We need a nut that draws a pipe tailpiece against the end of a valve body and can be undone years later. Distances run outward from the body's end face.

The body has a male G1 1/4 thread reaching 10 mm back from that face. A 2 mm fibre washer lies on the face, and then the tailpiece's flange, 38.5 mm across, from 2 to 5 mm. Beyond the flange the tailpiece is 33.7 mm across at most, and the nut must pass over it from the pipe end.

Water at 16 bar pushes the joint apart with up to 1.8 kN, and the fitter adds the clamping force for the washer. Spanners have to work close to walls. Each valve takes two, so 200,000 a year.

Clamping comes from an inner lip, 3.5 mm thick with a 34.1 mm hole: 0.2 mm a side over the tailpiece, and still 2.2 mm of overlap on its flange.

The outside is an octagon, 46 mm across flats. Its corners reach 49.8 mm, where a hexagon of the same size would reach 53.1 mm, and a spanner finds a new grip every 45° instead of 60°. Over the thread, 2 mm of wall remains at the flats.

The nut is hot forged in brass CW617N, then turned and threaded. The thread is 12 mm long, which covers all 10 mm on the body. Behind it a slightly wider relief gives the threading tool room to run out before the lip. Both ends are chamfered, so the corners don't cut hands. The overall length is 19.5 mm.

The part in FreeCAD (millimetres):

```python
"""Union nut. z runs outward from its threaded end, which sits 11 mm behind the body's end face."""

import math

import FreeCAD as App
import Part
from FreeCAD import Vector

G114 = (41.91, 2.309)  # ISO 228 G1 1/4
SHANK_R = 16.85
NUT_AF = 46
NUT_L = 19.5
NUT_LIP = 3.5
NUT_THREAD = 12


def turned(points):
    """An outline through (r, z) corners, revolved about z."""
    outline = Part.makePolygon([Vector(r, 0, z) for r, z in [*points, points[0]]])
    return Part.Face(outline).revolve(Vector(0, 0, 0), Vector(0, 0, 1), 360)


NUT_BORE = [(G114[0] / 2 + 0.5, 0), (G114[0] / 2, 0.5), (G114[0] / 2, NUT_THREAD), (G114[0] / 2 + 0.2, NUT_THREAD), (G114[0] / 2 + 0.2, NUT_L - NUT_LIP),
            (SHANK_R + 0.2, NUT_L - NUT_LIP), (SHANK_R + 0.2, NUT_L)]
NUT_CHAMFER = [(NUT_AF / 2 - 0.3, 0), (NUT_AF / 2 + 2.5, 1.3), (NUT_AF / 2 + 2.5, NUT_L - 1.3), (NUT_AF / 2 - 0.3, NUT_L)]

corner_r = NUT_AF / 2 / math.cos(math.pi / 8)
corners = [Vector(corner_r * math.cos(a), corner_r * math.sin(a), 0)
           for a in [math.pi / 8 + i * math.pi / 4 for i in range(8)]]
octagon = Part.Face(Part.makePolygon([*corners, corners[0]]))

result = octagon.extrude(Vector(0, 0, NUT_L)).common(turned([*NUT_BORE[::-1], *NUT_CHAMFER]))
Part.show(result)
```
